A belt on the outside of a robot's wrist drives a mitre gear inside it, and this shaft joins the two. All distances run outward from the wrist centre. The gear (bore 10, key 3 x 8) has its back at 28. A lip seal for a 16 mm shaft sits from 29 to 32 and keeps the gear's grease in. Two ball bearings, 12 x 28 x 8, start at 33 and 53, with their inner rings pressed on. The belt pulley (bore 11, key 4 x 12) lies from 67.5 to 81.5, and a cover's inner face is at 84.5. Motor torque is 0.64 N m, at up to 4,500 rpm. 150 a year are needed.

The bought parts set the diameters, and torque hardly matters: 16 x 640 / (π x 10³) = 3.3 MPa at the gear's seat. Wear under the seal does. I turn the shaft from C45, which can be hardened just where it is needed.

From the gear outward the steps are 10, 16, 12 and 11 mm. The 16 mm collar, from 28 to 33, does three jobs: the gear backs against it, the seal runs on it, and the first bearing stops at it. It is induction hardened, then plunge ground together with the 12 mm seat.

The pulley's end is 1 mm thinner than the bearing seat, so the bearings pass over it freely. Both keyways face the same way and are milled in one set-up. The shaft ends at 82.5, 2 mm inside the cover.

The part in build123d (millimetres):

```python
"""Cross shaft."""

import math
from types import SimpleNamespace
from build123d import *

class Sizes(SimpleNamespace):
    """The catalogue sizes of a bought unit."""

    __hash__ = object.__hash__


LEAD = 0.5  # chamfer at bores and spigots
PILOT_PLAY = 0.04  # off the diameter of each spigot
SMALL_MOTOR = Sizes(name="AC servo motor 60 frame, 220 V 200 W, 0.64 N m, 24 V brake, absolute encoder", grams=1300, frame=60, flange=7, pcd=70, m=5, pilot=50, pilot_l=3, stator=56, brake=88, cap=52, length=110,
                    shaft=11, shaft_l=30, key=(4, 1.5), end_m=0, seal=0, power=((36, 10, 44), (0, 1, 0)), signal=((34, 10, 98), (0, 1, 0)))
PULLEY_W = 14
PULLEY_OUT = 22.5
WRIST_MOTOR_Y = 52
TRUNNION_IN = -29
SHAFT_SEAL = (16, 24, 3)
SMALL_BEARING = (12, 28, 8)
BEARING_GAP = 12
MITRE_BACK = 28
MITRE_BORE = 10
MITRE_KEY = (3, 1.2)
WAYS = {"+X": (1, 0, 0), "-X": (-1, 0, 0), "+Y": (0, 1, 0), "-Y": (0, -1, 0), "+Z": (0, 0, 1), "-Z": (0, 0, -1)}
ON_AXIS = ((0, 0),)
CUT = Mode.SUBTRACT


def on(way, level, points=ON_AXIS):
    """Planes at that level which look along way. Points are (y, z), (x, z) or (x, y)."""
    k = "XYZ".index(way[1])
    return [Plane((*p[:k], level, *p[k:]), x_dir=(1, 0, 0) if k else (0, 1, 0), z_dir=WAYS[way]) for p in points]


def across(axis, level):
    return {"X": Plane.YZ.offset(level), "Y": Plane.XZ.offset(-level), "Z": Plane.XY.offset(level)}[axis]


def outline(points):
    """A closed sketch through corners (u, v), or (u, v, radius)."""
    if sum(a[0] * b[1] - a[1] * b[0] for a, b in zip(points, [*points[1:], points[0]])) < 0:
        points = points[::-1]
    with BuildSketch() as shape:
        Polygon(*[p[:2] for p in points], align=None)
        for u, v, radius in (p for p in points if len(p) > 2 and p[2]):
            fillet(shape.vertices().sort_by_distance((u, v, 0))[0], radius)
    return shape.sketch


def slots(long, wide, points=ON_AXIS, angle=0):
    with BuildSketch() as shape:
        with Locations(*points):
            SlotOverall(long, wide, rotation=angle)
    return shape.sketch


def prism(axis, sketch, start, end, mode=Mode.ADD, taper=0):
    """Extrudes the sketch along an axis, or along the normal of a plane."""
    plane, way = (across(axis, start), Vector(WAYS["+" + axis])) if isinstance(axis, str) else (axis.offset(start), axis.z_dir)
    extrude(plane * sketch, amount=abs(end - start), dir=way * math.copysign(1, end - start), taper=taper, mode=mode)


def spun(profile):
    """A solid of revolution about z; the profile is (radius, height), or (radius, height, fillet)."""
    with BuildPart() as solid:
        revolve(Plane.XZ * outline(profile), Axis.Z)
    return solid.part


def turned(axis, profile, points=ON_AXIS, mode=Mode.ADD):
    add([spot * spun(profile) for spot in on("+" + axis, 0, points)], mode=mode)


CROSS_BEARINGS = [SHAFT_SEAL[2] + 1 - TRUNNION_IN + k * (SMALL_BEARING[2] + BEARING_GAP) for k in (0, 1)]
WRIST_BELT_Y = WRIST_MOTOR_Y + PULLEY_OUT
CROSS_PULLEY = (WRIST_BELT_Y - PULLEY_W / 2, WRIST_BELT_Y + PULLEY_W / 2)
MITRE_FRONT, MITRE_SCREW, COLLAR_D = MITRE_BACK - 12, MITRE_BACK - 6, SHAFT_SEAL[0]
CROSS_KEYS = [(MITRE_BORE, MITRE_KEY, MITRE_SCREW, 8), (SMALL_MOTOR.shaft, SMALL_MOTOR.key, WRIST_BELT_Y, 12)]  # shaft, key, middle, length


def cross_shaft_profile(stock=0):
    """stock: on the diameters of the bearings' seat and of the collar, before they are ground. The seal runs on the collar, which is hardened."""
    gear, seat, pulley, step, end = (MITRE_BORE - PILOT_PLAY) / 2, (SMALL_BEARING[0] + stock) / 2, (SMALL_MOTOR.shaft - PILOT_PLAY) / 2, CROSS_PULLEY[0] - 1, CROSS_PULLEY[1] + 1
    collar = (COLLAR_D + stock) / 2
    return [(0, MITRE_FRONT), (gear - LEAD, MITRE_FRONT), (gear, MITRE_FRONT + LEAD), (gear, MITRE_BACK), (collar - LEAD, MITRE_BACK), (collar, MITRE_BACK + LEAD), (collar, CROSS_BEARINGS[0]),
            (seat, CROSS_BEARINGS[0]), (seat, step - LEAD), (pulley, step), (pulley, end - LEAD), (pulley - LEAD, end), (0, end)]


def key_floor(shaft, key):
    return shaft / 2 + key[1] - key[0]


with BuildPart() as shaft:
    turned("Z", cross_shaft_profile())
    for d, key, middle, length in CROSS_KEYS:
        prism("X", slots(length, key[0], [(0, middle)], 90), key_floor(d, key), d, CUT)

result = shaft.part
```
